Each wheel unit of an outdoor robot plugs into the hull through a short rigid tube, which guards the leads and holds the plug. Design that tube. Distances run outward from the hull wall, along the socket's axis.

- The hull's socket has a 34 mm bore, with its floor at 14 mm and its mouth at 32 mm.
- The wheel unit's housing starts at 92 mm. It has a 25 mm bore, through a 12 mm wall, and the tube stays in it for good.
- The plug's body is 26.95 mm in diameter and 24 mm long, with its front at 15 mm. It is glued into the tube. A tab at the front, 3.9 mm wide and 3 mm long, must be held so that the plug can't turn.
- Six leads lie within an 18 mm circle.
- Water must stay out of the socket.
- The robot works in explosive gas, and the tube's inside opens into the housing's flameproof chamber. The joint between tube and housing must give a flame path of at least 12.5 mm.
- During assembly the tube alone carries the wheel unit: 20 kg, 168 mm out. Later, steel plates take the loads.
- Yearly need: 160.

All the fits lie on one axis, so the tube is turned from 6061-T6 bar; only the notch is milled.

The hull end is 33.8 mm in diameter and slides into the socket with 0.2 mm of play. It carries a groove for an O-ring of 2 mm cord. The body grows to 36 mm at 33 mm, just clear of the socket's mouth. At the other end a 25.08 mm spigot, 10 mm long, is pressed into the housing up to its shoulder. Less their chamfers, spigot and shoulder give a flame path of 14 mm.

Inside, a 27 mm pocket takes the plug's full length, with 0.05 mm of play for the retaining compound that keeps the plug in when the wheel unit is unplugged. A 19 mm bore passes the leads. A notch 4 mm wide and 3 mm deep in the mouth holds the tab.

The weakest section is under the O-ring groove, where 30.9 mm outside meets the 27 mm pocket. Carrying the wheel unit puts at most 196 N × 141 mm on it, over 1,208 mm³: 23 MPa.

The model, in CadQuery:

```python
"""Conduit. The notch in its mouth takes the plug's tab; the press tool sets it upright."""

import cadquery as cq

STEER_Y = 278
LEAD_IN = 0.5
FLAME_GAP = 0.2  # on the diameter, between the tube and the socket
PRESS = 0.08  # on a piece that is pressed in
GLAND_DEEP = 1.55
GLAND_WIDE = 2.8
BOX_Y = 110
PORT_D = 25
SHELL_L = 32
SHELL_BORE = 34
SHELL_DEEP = 18
PLUG_D = 27
PLUG_L = 24
PLUG_TAB = 3
BOSS_Y = 76
CONDUIT_D, CONDUIT_BORE = 36, 19
CONDUIT_L = STEER_Y - BOX_Y - BOSS_Y

CONDUIT_END = SHELL_L - SHELL_DEEP + 1
CONDUIT_SEAL_Z = SHELL_L - 6
CONDUIT_TOP = CONDUIT_L + 10

SPIGOT_R = (SHELL_BORE - FLAME_GAP) / 2
GLAND_R = SHELL_BORE / 2 - GLAND_DEEP
BODY_R = CONDUIT_D / 2
PORT_R = (PORT_D + PRESS) / 2
BORE_R = CONDUIT_BORE / 2
PLUG_R = PLUG_D / 2

# Half section as (radius, z); square outside corners get a lead-in.
CONDUIT = [
    (SPIGOT_R - LEAD_IN, CONDUIT_END),
    (SPIGOT_R, CONDUIT_END + LEAD_IN),
    (SPIGOT_R, CONDUIT_SEAL_Z),
    (GLAND_R, CONDUIT_SEAL_Z),
    (GLAND_R, CONDUIT_SEAL_Z + GLAND_WIDE),
    (SPIGOT_R, CONDUIT_SEAL_Z + GLAND_WIDE),
    (SPIGOT_R, SHELL_L + 1),
    (BODY_R, SHELL_L + 1),
    (BODY_R, CONDUIT_L - LEAD_IN),
    (BODY_R - LEAD_IN, CONDUIT_L),
    (PORT_R, CONDUIT_L),
    (PORT_R, CONDUIT_TOP - LEAD_IN),
    (PORT_R - LEAD_IN, CONDUIT_TOP),
    (BORE_R + LEAD_IN, CONDUIT_TOP),
    (BORE_R, CONDUIT_TOP - LEAD_IN),
    (BORE_R, CONDUIT_END + PLUG_L + LEAD_IN),
    (BORE_R + LEAD_IN, CONDUIT_END + PLUG_L),
    (PLUG_R, CONDUIT_END + PLUG_L),
    (PLUG_R, CONDUIT_END + LEAD_IN),
    (PLUG_R + LEAD_IN, CONDUIT_END),
]

notch = (
    cq.Workplane("XY")
    .box(SHELL_BORE - (PLUG_R - 2), 4, PLUG_TAB, centered=False)
    .translate((PLUG_R - 2, -2, CONDUIT_END))
)

conduit = (
    cq.Workplane("XZ")
    .polyline(CONDUIT)
    .close()
    .revolve(360, (0, 0), (0, 1))
    .cut(notch)
)

result = conduit
```
